Four of these hold a servo motor's body together, from the front shield through the housing into the rear shield. Distances in mm from the face under the head.
- Head: sits in a counterbore 7.5 across and 4.5 deep, and must stay below its rim. It is tightened from that side.
- Way through: holes of 4.3.
- Thread: M4 in die-cast aluminium, full from 132.5 to 144.5; the hole is drilled to 146.5.
- Clamp force: 2.9 kN each at 20 °C.
- All clamped parts are aluminium and may reach 110 °C, with the bolt as warm as they are.
- Damp, dusty halls.
- 40,000 a year.

Heat decides the strength. Over 132.5 mm and 90 K, aluminium outgrows steel by 0.14 mm. A shank of 3.55 mm turns that into 206,000 × 9.9 / 132.5 × 0.14 = 2.2 kN on top of the 2.9. The thread then sees 5.1 kN / 8.78 mm² = 580 MPa. That is all class 8.8 can prove, so I go to class 10.9 with 830.

At 40,000 a year the bolt is headed from 23MnB4 wire, its thread rolled, then hardened and zinc-plated. The shank keeps the rolling diameter of 3.55, which also gives it play in the 4.3 holes.

A length of 143 puts 10 mm of full thread into the soft casting, two and a half diameters, and stops 3.5 short of the drilled depth. The head is 6.8 across and 4 high, with a 3 mm hexagon socket, so it lies 0.5 below the counterbore's rim.

The corner between head and shank has a radius of 0.2. The shank carries 5.1 kN / 9.9 mm² = 515 MPa there when hot, and in hardened steel a sharp corner can start a crack and cost the head. With the radius the shank is 3.95 across at the head and still clears the 4.3 hole.

The part in CadQuery (millimetres):

```python
"""Tie bolt. A socket head like that of ISO 4762 M4, on a shank of the thread's rolling diameter."""

import math

import cadquery as cq

TIE_L = 143
TIE_HEAD_D, TIE_HEAD_H, TIE_KEY, TIE_KEY_DEPTH = 6.8, 4, 3, 2.2
TIE_SHANK = 3.55
TIE_FILLET = 0.2  # under the head, where a sharp corner could start a crack
TIE_THREAD_L = 12

bolt = (
    cq.Workplane("XZ")
    .moveTo(0, -TIE_L)
    .lineTo(1.5, -TIE_L)
    .lineTo(2, 0.5 - TIE_L)
    .lineTo(2, TIE_THREAD_L - TIE_L)
    .lineTo(TIE_SHANK / 2, TIE_THREAD_L - TIE_L)
    .lineTo(TIE_SHANK / 2, -TIE_FILLET)
    .tangentArcPoint((TIE_SHANK / 2 + TIE_FILLET, 0), relative=False)
    .lineTo(TIE_HEAD_D / 2, 0)
    .lineTo(TIE_HEAD_D / 2, TIE_HEAD_H - 0.4)
    .lineTo(TIE_HEAD_D / 2 - 0.4, TIE_HEAD_H)
    .lineTo(0, TIE_HEAD_H)
    .close()
    .revolve(360, (0, 0), (0, 1))
)
key = (
    cq.Workplane("XY")
    .workplane(offset=TIE_HEAD_H)
    .polygon(6, TIE_KEY / math.cos(math.pi / 6))
    .extrude(-TIE_KEY_DEPTH)
)

result = bolt.cut(key)
```
